Conduits and a separate earth wire come up through the bottom panel of an outdoor steel switch box, which must also let out any water that gets in. Measured from the box's centreline, the lower ends of its side walls and the house wall, the panel fits between side walls 159.6 mm apart, each with a notch 4.6 mm wide and 2.1 mm deep centred 56 mm out; it meets a back panel whose rear face is 4.2 mm out, and the lid, 88.8 mm out inside, rests on its front edge. It takes one conduit of up to 1-1/4 inch in the middle and one of up to 1 inch 50 mm to each side, carries a latch spring 66 to 84 mm out, and leaves room for 42 mm locknuts on the side walls, centred 27 mm up and 32.5 mm out; we need 60,000 a year.

Conduit entries, drainage and squareness at welding shape this panel. It is pressed from 1.2 mm galvanised steel, and a single stroke wipes three flanges and shears the knockouts.

- **Flanges:** they reach 12 mm in from the outer face, along both sides and the rear, for welding. The side flanges are scooped out where the locknuts sit.
- **Tabs:** a flat tab 4 mm wide at each side enters the wall's notch and sets the panel's position before welding.
- **Front edge:** it has no flange and ends 88.7 mm out, so the lid closes onto it with 0.1 mm to spare.
- **Knockouts:** the middle rings run from 44 to 22.2 mm and the outer ones from 34.9 mm down. About 10.8 mm of sheet remains between the sets. Ties 2.4 mm wide hold the rings. The earth wire has its own 7 mm knockout.
- **Drains:** hung on the wall, this panel is the box's floor. Both rear corners are cut away by 3.3 x 4.5 mm to let water out.

CAD program (CadQuery, mm):

```python
"""Bottom wall.

x runs across from the box's centreline, y up from the lower ends of the side walls, z out from the house wall.
"""

import cadquery as cq

T, BEND = 1.2, 1.2  # sheet and inside radius
CORNER = T + BEND
HALF = 81
FOOT = 3
FACE = 90
LAP = 12
FLOOR = FOOT + 2 * T
RIM = FACE - T
WALL_H, WALL_Y, TAB_Z, TAB_W = RIM - 0.1, 0.8, 56, 4  # bottom wall and its locating tabs
KO_SMALL, KO_LARGE = (34.9, 28.2, 22.2, 15), (44, 34.9, 28.2, 22.2)  # NEMA 250 conduit knockouts, 1/2 to 1-1/4
KO_LOW, KO_LAND, KO_PITCH, KO_SIDE_Y = 15, 0.7, 50, 27
KO_STEP, KO_TIE = T + 0.05, 2.4  # each ring is sheared right through between its ties; paint shuts the cut
KO_EARTH = (7, 23, 10.5)  # across, x, z


def disc(x, y, z, d, height):
    """A disc standing on y and reaching outward, towards -y."""
    return cq.Workplane("XZ", origin=(x, y, z)).circle(d / 2).extrude(height)


def knockout(form, origin, sizes, tangent=True):
    """Rings sheared into this face, sunk and flush in turn; tangent ones rise from its origin."""
    x, y, z = origin
    sunk = y + KO_STEP
    for k, d in enumerate(sizes):
        rise = min(k, 2) * KO_LAND + sizes[min(k, 2)] / 2 if tangent else 0
        ring = disc(x, sunk, z + rise, d, KO_STEP)
        form = form.union(ring) if k % 2 else form.cut(ring)
        for dx in [d / 2] if d == sizes[-1] else [d / 2, -d / 2]:  # the slug hangs on one tie, each ring on two
            form = form.union(disc(x + dx, sunk, z + rise, KO_TIE, KO_STEP / 2))
            form = form.cut(disc(x + dx, sunk - KO_STEP / 2, z + rise, KO_TIE, KO_STEP / 2))
    return form


def bottom_form(inset):
    y = WALL_Y + inset
    form = (
        cq.Workplane("XY", origin=(0, y, FOOT + inset))
        .box(2 * (HALF - T - inset), 30, FACE + 10, centered=(True, False, False))
        .faces("<Y")
        .edges("not >Z")
        .fillet(CORNER - inset)
    )
    tabs = cq.Workplane("XY", origin=(0, y, TAB_Z)).box(  # the tabs stay flat
        2 * HALF + 30, 30, TAB_W + T, centered=(True, False, True)
    )
    form = form.union(tabs)
    for x, sizes in ((-KO_PITCH, KO_SMALL), (0, KO_LARGE), (KO_PITCH, KO_SMALL)):
        form = knockout(form, (x, y, KO_LOW), sizes)
    return knockout(form, (KO_EARTH[1], y, KO_EARTH[2]), KO_EARTH[:1], tangent=False)


wall = (
    bottom_form(0)
    .cut(bottom_form(T))
    .intersect(cq.Workplane("XY").box(2 * HALF, WALL_Y + LAP, WALL_H, centered=(True, False, False)))
)

# corner drains, and reliefs beside the tabs
drains = cq.Workplane("XZ").pushPoints([(-HALF, FOOT), (HALF, FOOT)]).rect(9, 9).extrude(-30)
reliefs = (
    cq.Workplane("XZ", origin=(0, 0, TAB_Z))
    .rarray(2 * HALF, TAB_W + T, 2, 2)
    .rect(8, T)
    .extrude(-30)
)
wall = wall.cut(drains).cut(reliefs)

# room for a locknut on the sides' knockouts
locknut = (
    cq.Workplane("YZ", origin=(-HALF, KO_SIDE_Y, KO_LOW + KO_SMALL[0] / 2))
    .circle(KO_SMALL[0] / 2 + 4)
    .extrude(2 * HALF)
)
wall = wall.cut(locknut)

# mitres
mitre = (
    cq.Workplane("XY")
    .polyline([(HALF - 4.5, 4.5), (HALF - 4.5, LAP + 2), (HALF - LAP - 2, LAP + 2)])
    .close()
    .extrude(FLOOR)
)
wall = wall.cut(mitre).cut(mitre.mirror("YZ"))

result = wall
```
